Under an ionizing bar, sixteen high-voltage needles at 60 mm pitch need one earthed counter-electrode along the whole row, close enough to sustain corona but with no bare metal right beside a nozzle. Taking x from mid-length and z from the electrode's underside, the needle tips lie at z −8.5 and the nozzles pass through 15 mm holes; the ABS housing offers a slot 23.6 mm wide and 1 mm high, open below over its middle 16 mm, and caps close it at x ±512. A 2.8 × 0.5 mm push-on terminal meets it from above at x −510, z 11, over a recess 5 mm wide and 3.3 mm deep in the housing's end; the electrode is slid in lengthwise, sees ozone and 0 to 40 °C, and 3,000 are needed a year.

A flat electrode over a metre long, with windows and one terminal, suits laser-cut sheet with a single bend. Stainless steel 304 bears the ozone, and 0.5 mm is the thickness that the terminal takes.

The strip is 23 mm wide. Sixteen windows, 46 × 18 mm, keep metal away from the nozzles: the 2.5 mm rails beside them lie hidden above the slot's lips, and the nearest bare metal is about 20 mm from a needle's axis. The webs between windows, 14 mm at their narrowest, face the open slot and act as the electrode.

The 2.8 mm tab is bent up 11 mm, with a relief slit on each side so that the bend does not tear the sheet. Standing in the housing's recess, it and the cap fix that end. The other end has 2.4 mm of play, because from 20 to 0 °C the ABS shrinks more: 73 × 10⁻⁶ × 1,020 × 20 = 1.5 mm. Corners of 8 mm radius there lead the strip into its slot.

CAD program (FreeCAD, mm):

```python
"""Ground strip."""

import math

import FreeCAD as App
import Part
from FreeCAD import Vector

LENGTH = 1080
NOZZLES, PITCH = 16, 60
PLAY = 0.3
CAP_LONG = 28
STEP_X = LENGTH / 2 - CAP_LONG
STRIP_WIDTH = 23
STRIP = 0.5
STRIP_WINDOW = (46, 18)
STRIP_NOSE = 8
STRIP_R = 1.5
STRIP_END_PLAY = 2.4  # from 20 to 0 C the housing shrinks 1.5 more than the strip
STRIP_LEFT, STRIP_RIGHT = PLAY / 2 - STEP_X, STEP_X - STRIP_END_PLAY
TAB_X, TAB_WIDTH, TAB_HEIGHT, TAB_R, TAB_RELIEF = -509, 2.8, 11, 0.6, 1  # IEC 61210 tab 2.8 x 0.5

UP = Vector(0, 0, 1)


def rounded(left, right, bottom, top, r_left, r_right):
    """A rectangular face with rounded corners, one radius for each end."""
    corners = [
        (right - r_right, bottom + r_right, r_right, 270),
        (right - r_right, top - r_right, r_right, 0),
        (left + r_left, top - r_left, r_left, 90),
        (left + r_left, bottom + r_left, r_left, 180),
    ]
    arcs = [Part.makeCircle(r, Vector(x, y, 0), UP, a, a + 90) for x, y, r, a in corners]
    edges = []
    for arc, following in zip(arcs, arcs[1:] + arcs[:1]):
        edges.append(arc)
        start, end = arc.valueAt(arc.LastParameter), following.valueAt(following.FirstParameter)
        if start.distanceToPoint(end) > 1e-6:
            edges.append(Part.makeLine(start, end))
    return Part.Face(Part.Wire(edges))


def slot(x, y, length, width):
    """A slot along X, centred on x, y, with its overall length."""
    r = width / 2
    return rounded(x - length / 2, x + length / 2, y - r, y + r, r, r)


def strip_outline():
    """The flat part of the ground strip, notched for its tab."""
    outline = rounded(STRIP_LEFT, STRIP_RIGHT, -STRIP_WIDTH / 2, STRIP_WIDTH / 2, STRIP_R, STRIP_NOSE)
    cuts = [slot((i - (NOZZLES - 1) / 2) * PITCH, 0, *STRIP_WINDOW) for i in range(NOZZLES)]
    cuts.append(Part.makePlane(TAB_HEIGHT, TAB_WIDTH, Vector(TAB_X - TAB_HEIGHT, -TAB_WIDTH / 2, 0)))
    for side in (-1, 1):
        y = side * (TAB_WIDTH + TAB_RELIEF) / 2
        cuts.append(slot(-STEP_X, y, 2 * (STEP_X + TAB_X + TAB_RELIEF) + TAB_RELIEF, TAB_RELIEF))
    return outline.cut(cuts).Faces[0]


outer = TAB_R + STRIP


def tab_point(x, z):
    """A point of the tab's profile, x from the start of its bend."""
    return Vector(TAB_X + x, -TAB_WIDTH / 2, z)


def bend(r):
    """A quarter circle of the tab's bend, from the flat part up."""
    d = r * math.sqrt(0.5)
    return Part.Arc(tab_point(0, outer - r), tab_point(-d, outer - d), tab_point(-r, outer)).toShape()


tab_profile = Part.Wire([
    bend(outer),
    Part.makeLine(tab_point(-outer, outer), tab_point(-outer, TAB_HEIGHT)),
    Part.makeLine(tab_point(-outer, TAB_HEIGHT), tab_point(-TAB_R, TAB_HEIGHT)),
    Part.makeLine(tab_point(-TAB_R, TAB_HEIGHT), tab_point(-TAB_R, outer)),
    bend(TAB_R),
    Part.makeLine(tab_point(0, STRIP), tab_point(0, 0)),
])
tab = Part.Face(tab_profile).extrude(Vector(0, TAB_WIDTH, 0))

strip = strip_outline().extrude(Vector(0, 0, STRIP))
result = strip.fuse(tab).removeSplitter()
Part.show(result)
```
